Each corner of a toy car's flat deck needs a support in which a turning axle can run. Datum: on the deck's underside, midway between two screws; x outward, y along the car, z up.

1. The screws are 2.3 mm, at y = ±2.5, driven up into the deck. Their heads are 4.2 mm across.
2. The deck's edge is at x = 2.5.
3. The axle is a 2 mm steel rod along x, at z = -6.5. It must turn with very little drag, on a drop of oil.
4. A collar on the rod has its inner face at x = 4.2, and needs 0.5 mm of side play. The wheel starts at x = 9.2. The floor is at z = -21.5.
5. Loads at the axle: 20 N upward, and 20 N inward through the collar.
6. The same piece should serve all four corners. 400,000 a year, for handling by children outdoors on dry days.

A thin steel edge gives the rod a short, hard bearing, and 400,000 a year pays for a progressive die. The piece is 0.8 mm mild steel with one bend, tumbled and plated. It is symmetrical along the car, so one shape fits every corner.

The leg's outer face is at x = 3.7, which leaves the collar its 0.5 mm. The inside bend radius of 0.7 mm starts at x = 2.2, just clear of the screw heads at 2.1. The foot is 10 mm wide, with 1.3 mm of metal between each 2.4 mm screw hole and the ends.

The side load bends the foot with 20 × 6.1 = 122 N·mm. The screw holes leave 5.2 mm of width, so the stress there is up to 220 MPa, just under the yield of 235; this needs a test.

The leg narrows to a 2.4 mm radius round the axle and keeps 1.25 mm of metal about the 2.3 mm running hole. A 1.8 mm hole lies 3 mm above it.

The part in build123d (millimetres):

```python
"""Axle bracket. The foot lies under z = 0 with its screws on the y axis; the leg hangs on the +x side."""

from math import radians, sin, tan
from build123d import *

GRID = 5
BRACKET_T, BRACKET_BEND, BRACKET_L, BRACKET_CORNER = 0.8, 0.7, 10, 1
FOOT_IN, FOOT_OUT, SCREW_HOLE_D = 2.5, 3.7, 2.4  # from the line of the screws
AXLE_DROP, BEARING_D, SPARE_DROP, SPARE_D = 6.5, 2.3, 3.5, 1.8
LEG_TIP_R, LEG_ANGLE = 2.4, 26
LEG_APEX = AXLE_DROP + LEG_TIP_R / sin(radians(LEG_ANGLE))
LEG_SHOULDER = LEG_APEX - BRACKET_L / 2 / tan(radians(LEG_ANGLE))

half, inside = BRACKET_L / 2, FOOT_OUT - BRACKET_T
with BuildPart() as bracket:
    with BuildSketch(Plane.XZ) as angle:
        Polygon((-FOOT_IN, 0), (-FOOT_IN, -BRACKET_T), (inside, -BRACKET_T), (inside, -LEG_APEX), (FOOT_OUT, -LEG_APEX), (FOOT_OUT, 0), align=None)
        fillet(angle.vertices().sort_by_distance((inside, -BRACKET_T))[0], BRACKET_BEND)
        fillet(angle.vertices().sort_by_distance((FOOT_OUT, 0))[0], BRACKET_BEND + BRACKET_T)
    extrude(amount=half, both=True)
    with BuildSketch(Plane.YZ) as leg:
        Polygon((-half, 0), (-half, -LEG_SHOULDER), (0, -LEG_APEX), (half, -LEG_SHOULDER), (half, 0), align=None)
        fillet(leg.vertices().sort_by(Axis.Y)[0], LEG_TIP_R)
        for drop, d in ((AXLE_DROP, BEARING_D), (SPARE_DROP, SPARE_D)):
            with Locations((0, -drop)):
                Circle(d / 2, mode=Mode.SUBTRACT)
    extrude(amount=FOOT_OUT, both=True, mode=Mode.INTERSECT)
    fillet(bracket.edges().filter_by(Axis.Z).group_by(Axis.X)[0], BRACKET_CORNER)
    with GridLocations(0, GRID, 1, 2):
        Hole(SCREW_HOLE_D / 2, BRACKET_T)

result = bracket.part
```
